A sealed junction box sits on the back of a robot's base. This is its removable front, where the customer plugs in. Coordinates in millimetres: across from the middle, up from the floor, out from the wall.

- Box: 340 wide, from 12 to 278 up, front edge 176 out, with a gasket 2 thick when pressed. M5 nuts behind the edge at −140, 0 and 140 across, 34 and 256 up. At top and bottom this edge is folded in, to 248 and 42 up.
- Each side wall has M5 threads at 37 and 253 up, 30 and 140 out.
- Motor connector at (−60, 200): body 108 × 32, four M4 on 130 × 32.
- Data connector M25 at (90, 200), hose coupling M75 at (55, 86) with a nut 82 across flats, earth bolt M8 at (−120, 70).
- Coolant splashes (IP65); plugs are pulled roughly.
- It comes off for service with its connectors on.
- 1,500 a year.

A flat plate would seal, but a tug at a heavy plug would flex it on its gasket. I fold a side back along its left and right edges, which stiffens it and lets eight more screws hold it to the box's walls. It is one piece of 3 mm S235, laser-cut and bent twice.

The sides lie 170.2 mm from the middle, 0.2 clear of the box. As drawn, that is too little for the panel to slide on without scraping: half a degree of error at a bend moves a side's rear edge by 1.5 mm. Before it is made, the sides must move out to 170.5 and be bent half a degree open, so that such an error can't turn them inward; their screws then draw them to the box. The sides reach back to 3 mm from the wall. Top and bottom stay open, because the front plate ends flush with the box at 12 and 278 and the gasket seals there.

The motor connector's window is 112 × 36, 2 mm clear of its body all round, and its four M4 screws go into clinch nuts, since 3 mm of sheet holds too little thread. The round connectors get holes 0.5 mm over their threads and clamp with their own nuts. They need no loose parts inside when the panel comes off. The hose coupling's nut must end with a flat level: it then clears the box's folded edge by 3 mm, where a corner pointing down would foul it by 3.

The part in CadQuery (millimetres):

```python
"""Connector panel. x runs across from the middle, y up from the floor, and z outward from the back of the front plate, which lies 178 out from the wall."""

import cadquery as cq


def corners(x, y):
    return [(x, y), (-x, y), (-x, -y), (x, -y)]


CLEAR = {3: 3.4, 4: 4.5, 5: 5.5, 6: 6.6, 8: 9, 10: 11, 12: 13.5, 16: 17.5}
CLINCH = {4: (5.4, 7.9), 5: (6.4, 8.7)}  # self-clinching nuts: hole, body

BOX_SHEET = 3
BOX_HALF = 170
BOX_LOW = 18
BOX_HIGH = 272
BOX_DEPTH = 176
GASKET = 2
BOX_MIDDLE = (BOX_LOW + BOX_HIGH) / 2
LID_SCREWS = [(x, BOX_MIDDLE + y) for x in (-140, 0, 140) for y in (-111, 111)]
SIDE_SCREWS = [(x, 85 + y) for x, y in corners(108, 55)]  # y away from the base
MOTOR_SOCKET_AT, DATA_SOCKET_AT, MEDIA_SOCKET_AT, EARTH_AT = (-60, 200), (90, 200), (55, 86), (-120, 70)
DATA_THREAD = 25
MEDIA_THREAD = 75
SOCKET_SCREWS = [(MOTOR_SOCKET_AT[0] + x, MOTOR_SOCKET_AT[1] + y) for x, y in corners(65, 16)]  # size 24B bulkhead housing: 130 x 32

BEND_RADIUS = BOX_SHEET
LID_LOW, LID_HIGH = BOX_LOW - 2 * BOX_SHEET, BOX_HIGH + 2 * BOX_SHEET
LID_LENGTH = LID_HIGH - LID_LOW
LID_INSIDE = BOX_HALF + 0.2
LID_OUTSIDE = LID_INSIDE + BOX_SHEET
FLAP_DEPTH = BOX_DEPTH - 4 + BEND_RADIUS

PANEL_HOLES = [
    (LID_SCREWS, CLEAR[5]),
    ([DATA_SOCKET_AT], DATA_THREAD + 0.5),
    ([MEDIA_SOCKET_AT], MEDIA_THREAD + 0.5),
    ([EARTH_AT], CLEAR[8]),
    (SOCKET_SCREWS, CLINCH[4][0]),
]

# A sheet with its bends and flaps
inside = (
    cq.Workplane("XY", origin=(0, BOX_MIDDLE, -FLAP_DEPTH))
    .box(2 * LID_INSIDE, LID_LENGTH, FLAP_DEPTH, centered=(True, True, False))
    .edges("|Y and >Z")
    .fillet(BEND_RADIUS)
)
panel = (
    cq.Workplane("XY", origin=(0, BOX_MIDDLE, -FLAP_DEPTH))
    .box(2 * LID_OUTSIDE, LID_LENGTH, FLAP_DEPTH + BOX_SHEET, centered=(True, True, False))
    .edges("|Y and >Z")
    .fillet(BEND_RADIUS + BOX_SHEET)
    .cut(inside)
    .edges("|X and <Z")
    .fillet(3)
)

# Motor socket window
window = (
    cq.Workplane("XY", origin=(*MOTOR_SOCKET_AT, 0))
    .rect(2 * (53 + 3), 2 * (15 + 3))
    .extrude(BOX_SHEET)
    .edges("|Z")
    .fillet(3)
)
panel = panel.cut(window)

# Holes in the front plate
for spots, d in PANEL_HOLES:
    panel = panel.cut(cq.Workplane("XY").pushPoints(spots).circle(d / 2).extrude(BOX_SHEET))

# Side screw holes, through both flaps
side_holes = (
    cq.Workplane("YZ", origin=(0, BOX_MIDDLE, -BOX_DEPTH - GASKET))
    .pushPoints(SIDE_SCREWS)
    .circle(CLEAR[5] / 2)
    .extrude(LID_OUTSIDE + 1, both=True)
)
panel = panel.cut(side_holes)

result = panel
```
